- One half of a fork in a robot wrist. It takes torque from an actuator's output flange to a round neck at right angles to it: 5 N m peak, 3 kg payload.
- Datum: joint axis Z, neck's axis X, mating half on z = 0.
- Output flange, face at z = 23: spigot 9.97 mm, 1.5 high; on a 24 mm circle six M2.5 threads (first at 30°) and two 2.5 mm dowels at ±60°, standing 2.1 mm out.
- The housing turns inside: radius 28, end face z = 22.5, the edge between them chamfered 3.5 mm.
- Neck: 44 h7, x = 38 to 41.5, to be gripped without play. Two lugs before it, 46 over, 26 wide, 1.95 thick; a 2 mm key on this side, out to radius 23.6.
- Mating half: M3 threads at x = 33, y = ±26.5; slip holes for 2 mm dowels at x = 38.3, y = ±25.4.
- A circuit board stands at x = 32 to 33.6, 21.2 wide, 9 deep, with ears 26 over, 3 deep.
- 6,000 yearly.

This half does two jobs: a flat seat for the flange and half of a clamp for the neck. I die-cast it in A380, then cut split, seat and holes in one set-up, so that they stay square to each other.

The pilot is 10 mm. Six screws clamp the cheek through 1.8 mm under their heads. If the two dowels, 20.8 mm apart, carried all the torque, each would take 5/0.0208 = 240 N, about 46 MPa on the casting.

The halves touch only up to x = 30.6. Beyond that the split stands 0.2 mm open, so the M3 screws squeeze the neck in its 44 H7 bore. A 46.4 mm groove takes the lugs, and a 2.04 mm keyway the key. Two ribs across the hollow collar back the lugs and are notched for the board's ears.

The outside radius is 30 mm, so the seats of the collar screws, which reach y = 29.45, are just whole. A pocket lightens the cheek's root.

CAD program (CadQuery, mm):

```python
"""Yoke drive half."""

import math
import cadquery as cq

DRAFT = 1
CORE_DRAFT = 2.5
CORE_R = 0.6  # rounds the cores' edges
SEAM = 0.2  # gap at the split, and play round the board's ears
LEAD_IN = 0.3
CLEARANCE = {2: 2.2, 2.5: 2.7, 3: 3.4}
DOWEL_HOLE_D = 2
KEY_PLAY = 0.04  # of a dowel that is a key, in its slot
LOBE_R = 28
COUNTERBORE_D = 5.4  # less 0.4, it takes the M2.5 heads of the flange's screws
YOKE_R, THROAT, THROAT_R, COLLAR_END, COLLAR_CHAMFER = 30, 28.5, 5, 41.5, 5
YOKE_EDGE = (1.4, 0.9)  # chamfer round throat and cheeks: on the outside, on the inside
DRIVE_CHEEK = 23
CHEEK_HALF = 18
COLLAR_SCREW = (33, 26.5)
COLLAR_SCREW_SEAT = 5
COLLAR_COUNTERBORE_D = 5.9
COLLAR_BORE, COLLAR_GROOVE_D, COLLAR_GROOVE = 44, 46.4, (36, 38)  # 44 H7 grips the neck, and the groove takes its two lugs
COLLAR_HEEL = 30.6  # the halves meet up to here; beyond, the split stands open by a seam, so that the screws squeeze the neck
KEY_DOWELS, KEYWAY_R, KEYWAY_CORNER = {"idler": 2.5, "drive": 2}, 24.2, 0.8  # the neck's key in each half: unequal, so that it goes in one way round only
COLLAR_ROOM, COLLAR_ROOM_Y, COLLAR_ROOM_R = (COLLAR_HEEL, 37.7), 22.5, 27.3
COLLAR_DOWEL, DOWEL_DEPTH = (38.3, 25.4), 4.2
RIB_Y, RIB_T = 12, 2  # hold the collar's board, and back the lugs
FLANGE_SCREW_R = 12
FLANGE_SCREWS = 6
FLANGE_SCREW_SEAT = 24.8
FLANGE_DOWEL_D, FLANGE_DOWEL_FIT, FLANGE_DOWEL_ANGLES, CHEEK_DOWEL_DEPTH = 2.5, 0.02, (60, -60), 2.3
PILOT_D = 10
PILOT_BORE_DEPTH = 2
CHEEK_POCKET_X, CHEEK_POCKET_Z = (17.5, 26.5), 27
COLLAR_BOARD_X = 32
COLLAR_BOARD_T = 1.6
EAR_H = 6
FAR = 100  # through everything


def polar(radius, angle):
    return radius * math.cos(math.radians(angle)), radius * math.sin(math.radians(angle))


def lean(height, angle):
    return height * math.tan(math.radians(angle))


def both_sides(x, y):
    return [(x, y), (x, -y)]


FLANGE_HOLES = [polar(FLANGE_SCREW_R, (k + 0.5) * 360 / FLANGE_SCREWS) for k in range(FLANGE_SCREWS)]
FLANGE_DOWELS = [polar(FLANGE_SCREW_R, a) for a in FLANGE_DOWEL_ANGLES]


def counterbores(z, places, diameter, draft=CORE_DRAFT):
    """Cast counterbores that open upwards from z."""
    pin = cq.Solid.makeCone(diameter / 2, diameter / 2 + lean(LOBE_R, draft), LOBE_R)
    return (
        cq.Workplane("XY", origin=(0, 0, z))
        .pushPoints(places)
        .eachpoint(lambda loc: pin.moved(loc), True)
    )


def holes(z, places, diameter, depth):
    """Round holes that go upwards from z."""
    return cq.Workplane("XY", origin=(0, 0, z)).pushPoints(places).circle(diameter / 2).extrude(depth)


def capsule(radius, end, edge):
    """The upper half of the yoke's outer shape: a ball round the joint's axis that runs on into a cylinder."""
    return (
        cq.Workplane("XY")
        .moveTo(-radius, 0)
        .threePointArc(polar(radius, 135), (0, radius))
        .lineTo(end - edge, radius)
        .lineTo(end, radius - edge)
        .lineTo(end, 0)
        .close()
        .revolve(180, (0, 0, 0), (1, 0, 0))
    )


def throat_room():
    """What lies between the cheeks. The dies part on its face."""
    root = DRIVE_CHEEK - THROAT_R
    return (
        cq.Workplane("XZ")
        .polyline([
            (-FAR, DRIVE_CHEEK),
            (THROAT - lean(THROAT_R, DRAFT), DRIVE_CHEEK),
            (THROAT + lean(root + FAR, DRAFT), -FAR),
            (-FAR, -FAR),
        ])
        .close()
        .extrude(FAR, both=True)
        .edges("|Y").edges(">Z").edges(">X")
        .fillet(THROAT_R)
    )


def yoke_blank():
    # the rim is smooth, so the chamfer runs on from the ball's edge along all of it
    return (
        capsule(YOKE_R, COLLAR_END, COLLAR_CHAMFER)
        .cut(throat_room())
        .edges("<X")
        .chamfer(*YOKE_EDGE)
    )


def collar_room():
    """The core of the collar: its hollow, with two ribs across it, and the clamping bore."""
    front, back = COLLAR_ROOM
    hollow = (
        cq.Sketch()
        .push([((front + back) / 2, 0)])
        .rect(back - front, 2 * COLLAR_ROOM_Y)
        .reset()
        .push(both_sides(front, RIB_Y))
        .rect(FAR, RIB_T, mode="s")
        .reset()
        .vertices()
        .fillet(2 * CORE_R)
        .reset()
    )
    room = (
        cq.Workplane("XY")
        .placeSketch(hollow)
        .extrude(YOKE_R, taper=DRAFT)
        .intersect(capsule(COLLAR_ROOM_R, back + 1, 3))
    )
    bore = (
        cq.Workplane("XY")
        .center(COLLAR_GROOVE[0] + LEAD_IN + FAR / 2, 0)
        .rect(FAR, FAR)
        .extrude(YOKE_R, taper=DRAFT)
        .intersect(cq.Workplane("YZ").circle(COLLAR_BORE / 2).extrude(FAR))
    )
    return room.union(bore)


def finish_collar(half, screw_hole_d, dowel_hole, key):
    """The split's relief, groove, lead-in, keyway, notches for the board and holes, which both halves have."""
    relief = cq.Workplane("XY", origin=(COLLAR_HEEL, 0, 0)).box(FAR, FAR, SEAM, centered=(False, True, True))
    groove = (
        cq.Workplane("YZ", origin=(COLLAR_GROOVE[0], 0, 0))
        .circle(COLLAR_GROOVE_D / 2)
        .extrude(COLLAR_GROOVE[1] - COLLAR_GROOVE[0])
    )
    lead_in = cq.Workplane(obj=cq.Solid.makeCone(
        COLLAR_BORE / 2, COLLAR_BORE / 2 + LEAD_IN, LEAD_IN,
        cq.Vector(COLLAR_END - LEAD_IN, 0, 0), cq.Vector(1, 0, 0),
    ))
    keyway = (
        cq.Workplane("YZ", origin=(COLLAR_GROOVE[1], 0, 0))
        .rect(key + KEY_PLAY, 2 * KEYWAY_R)
        .extrude(COLLAR_END)
        .edges("|X")
        .fillet(KEYWAY_CORNER)
    )
    notches = (
        cq.Workplane("XY", origin=(COLLAR_BOARD_X + COLLAR_BOARD_T / 2, 0, 0))
        .box(COLLAR_BOARD_T + SEAM, 2 * (RIB_Y + RIB_T), EAR_H + SEAM)
    )
    return (
        half.cut(relief)
        .cut(groove)
        .cut(lead_in)
        .cut(keyway)
        .cut(notches)
        .cut(holes(0, both_sides(*COLLAR_SCREW), screw_hole_d, COLLAR_SCREW_SEAT))
        .cut(holes(0, both_sides(*COLLAR_DOWEL), dowel_hole, DOWEL_DEPTH))
    )


def drive_half_casting():
    pocket = (  # lightens the cheek's root
        cq.Workplane("XY", origin=(sum(CHEEK_POCKET_X) / 2, 0, DRIVE_CHEEK - 1))
        .placeSketch(
            cq.Sketch().rect(CHEEK_POCKET_X[1] - CHEEK_POCKET_X[0], CHEEK_HALF).vertices().fillet(2).reset()
        )
        .extrude(CHEEK_POCKET_Z - DRIVE_CHEEK + 0.5, taper=2 * CORE_DRAFT)
        .faces(">Z")
        .edges()
        .fillet(CORE_R)
    )
    return (
        yoke_blank()
        .cut(pocket)
        .cut(collar_room())
        .cut(counterbores(FLANGE_SCREW_SEAT, FLANGE_HOLES, COUNTERBORE_D - 0.4))
        .cut(counterbores(COLLAR_SCREW_SEAT, both_sides(*COLLAR_SCREW), COLLAR_COUNTERBORE_D, DRAFT))
    )


# the pilot's bore with its lead-in, and the cast recess above it
pilot = (
    cq.Workplane("XZ")
    .polyline([
        (0, DRIVE_CHEEK),
        (PILOT_D / 2 + LEAD_IN, DRIVE_CHEEK),
        (PILOT_D / 2, DRIVE_CHEEK + LEAD_IN),
        (PILOT_D / 2, DRIVE_CHEEK + PILOT_BORE_DEPTH),
        ((PILOT_D - 1) / 2, DRIVE_CHEEK + PILOT_BORE_DEPTH),
        ((PILOT_D - 3) / 2, CHEEK_POCKET_Z),
        (0, CHEEK_POCKET_Z),
    ])
    .close()
    .revolve(360, (0, 0, 0), (0, 1, 0))
)

half = (
    finish_collar(drive_half_casting(), CLEARANCE[3], DOWEL_HOLE_D, KEY_DOWELS["drive"])
    .cut(pilot)
    .cut(holes(DRIVE_CHEEK, FLANGE_HOLES, CLEARANCE[2.5], FLANGE_SCREW_SEAT))
    .cut(holes(DRIVE_CHEEK, FLANGE_DOWELS, FLANGE_DOWEL_D + FLANGE_DOWEL_FIT, CHEEK_DOWEL_DEPTH))
)

result = half
```
